Each docking pin of a mould-loading tool hangs from a post under the base plate. Design that post, measuring down from the plate's underside.

The plate has M6 threads, 14 deep, on a 40 mm circle at 0, 90, 180 and 270°. Two 6 mm dowels on a 36 mm circle, at 135 and 315°, stand 9 mm out of it. An M16 × 1.5 stud comes up from below. Its crests are turned to 16.00. The thread reaches 28 mm into the post, and a 13.98 pilot, 35 long, follows it. A 15 mm recess in the plate's underside, 12 deep and in line with the post, takes the pilot's end. The stud must screw 10 mm either way, and its 24 mm lock nut beds on the post's lower face, 62 mm down.

The pin must keep its axis whatever the thread's play. Its tip takes 300 N sideways, up to 215 mm below the plate, and 300 N upward. Eight posts a year.

A round part with everything on one axis is turned: 6061-T6, a 55 × 9 flange on a 25 mm body, drilled and anodised.

Thread play would let the tip wander, so two plain bores guide the stud. A 16.02 land, 6 long, holds the crests at the mouth. A reamed 14 mm seat holds the pilot from 45 mm up to the flange face. The seat is 17 mm long, and about 7 mm of pilot is still in it with the stud 10 mm out. The thread between is cut to 40.5, which leaves 2.5 mm beyond the stud's highest setting.

The worst bending is near the thread's inner end: 300 N × 194 mm on a 25 mm body bored 16 gives 46 N/mm², low for this alloy.

Four M6 clearance holes pass the flange. The dowel holes are 0.02 over size, so the post slips on.

The model, in build123d:

```python
"""Pin post; z = 0 at the plate's top face, 20 above the underside that the post bolts to."""

from math import copysign, cos, radians, sin, tan
from build123d import *

UP = (0, 0, 1)
DOWN = (0, 0, -1)
FOOT = (Align.CENTER, Align.CENTER, Align.MIN)
PITCH = {2.5: 0.45, 3: 0.5, 4: 0.7, 5: 0.8, 6: 1, 8: 1.25, 10: 1.5, 16: 1.5}  # M16 is the fine thread
TAP_DRILL = {2.5: 2.05, 3: 2.5, 4: 3.3, 5: 4.2, 6: 5, 8: 6.8, 10: 8.5, 16: 14.5}
CLEARANCE = {2.5: 2.9, 3: 3.4, 4: 4.5, 6: 6.6, 8: 9}
LEAD_IN = 0.5
DOWEL, REAM_STOCK, REAM_ROOM = 6, 0.2, 0.9
EASY = 0.02
PLATE_T = 20
POST_FLANGE_D = 55
POST_FLANGE_T = 9
PIN_D = 25
POST_L = 62
POST_BOLT_R = 20
POST_DOWEL_R = 18
STUD = 16
PIN_SETTING = 10
STUD_IN_POST = 28
PILOT_D = 14
LAND_L = 6
STUD_PLAY = 0.02
POST_END = -PLATE_T - POST_L
POST_DEPTH = STUD_IN_POST + PIN_SETTING + 2.5


def polar(r, angle, about=(0, 0)):
    return (about[0] + r * cos(radians(angle)), about[1] + r * sin(radians(angle)))


POST_SCREWS = [polar(POST_BOLT_R, a) for a in (0, 90, 180, 270)]
POST_DOWELS = [polar(POST_DOWEL_R, a) for a in (135, 315)]


def on_z(points, z):
    return [(x, y, z) for x, y in points]


def facing(points, way):
    """A place at each point, with its z along way."""
    return [Plane(origin=p, z_dir=way).location for p in points]


def pilot_depth(size, depth):
    return depth + 3 * PITCH[size]


def drill(points, way, d, depth, lead_in=0):
    with Locations(*facing(points, way)):
        Cylinder(d / 2, depth, align=FOOT, mode=Mode.SUBTRACT)
        if lead_in:
            Cone(d / 2 + lead_in, d / 2, lead_in, align=FOOT, mode=Mode.SUBTRACT)


def tap(points, way, size, depth, pilot=None):
    drill(points, way, size, depth)
    drill(points, way, TAP_DRILL[size], pilot or pilot_depth(size, depth))


def ream(points, way, d, fit, depth):
    drill(points, way, d + fit, depth, LEAD_IN)
    drill(points, way, d - REAM_STOCK, depth + REAM_ROOM)


def path(corners):
    """A closed run of (start, end, radius) through corners (x, y) or (x, y, radius); the radius is 0 on a line and negative on a right turn."""
    arcs = []
    for before, corner, after in zip(corners[-1:] + corners[:-1], corners, corners[1:] + corners[:1]):
        at, radius = Vector(corner[:2]), sum(corner[2:])
        into, out = (at - Vector(before[:2])).normalized(), (Vector(after[:2]) - at).normalized()
        reach = radius * tan(radians(into.get_angle(out)) / 2) if radius else 0
        arcs.append((at - into * reach, at + out * reach, copysign(radius, into.cross(out).Z)))
    runs = [run for arc, following in zip(arcs, arcs[1:] + arcs[:1]) for run in (arc, (arc[1], following[0], 0))]
    return [((a.X, a.Y), (b.X, b.Y), radius) for a, b, radius in runs if (b - a).length > 1e-6]


def outline(corners, plane=Plane.XY):
    with BuildSketch() as sketch:
        with BuildLine():
            for start, end, radius in path(corners):
                RadiusArc(start, end, -radius) if radius else Line(start, end)
        make_face()
    return plane * sketch.sketch


def lathe(profile, mode=Mode.ADD):
    """Revolves corners (radius, z) about z."""
    revolve(outline(profile, Plane.XZ), Axis.Z, mode=mode)


def post_profile():
    r, flange, z = PIN_D / 2, POST_FLANGE_D / 2, -PLATE_T
    return [(0, z), (flange, z), (flange, z - POST_FLANGE_T), (r, z - POST_FLANGE_T), (r, POST_END + LEAD_IN), (r - LEAD_IN, POST_END), (0, POST_END)]


def stud_seat(z, way, depth, pilot):
    """Two bores in line hold the stud's axis, whatever its thread's play: a land for the crests at the mouth, and the pilot's seat behind the thread"""
    drill([(0, 0, z)], way, STUD + STUD_PLAY, LAND_L, LEAD_IN)
    tap([(0, 0, z)], way, STUD, depth)
    ream([(0, 0, z)], way, PILOT_D, 0, pilot)


with BuildPart() as post:
    lathe(post_profile())
    stud_seat(POST_END, UP, POST_DEPTH, POST_L)
    drill(on_z(POST_SCREWS, -PLATE_T), DOWN, CLEARANCE[6], POST_FLANGE_T)
    drill(on_z(POST_DOWELS, -PLATE_T), DOWN, DOWEL + EASY, POST_FLANGE_T, LEAD_IN)

result = post.part
```
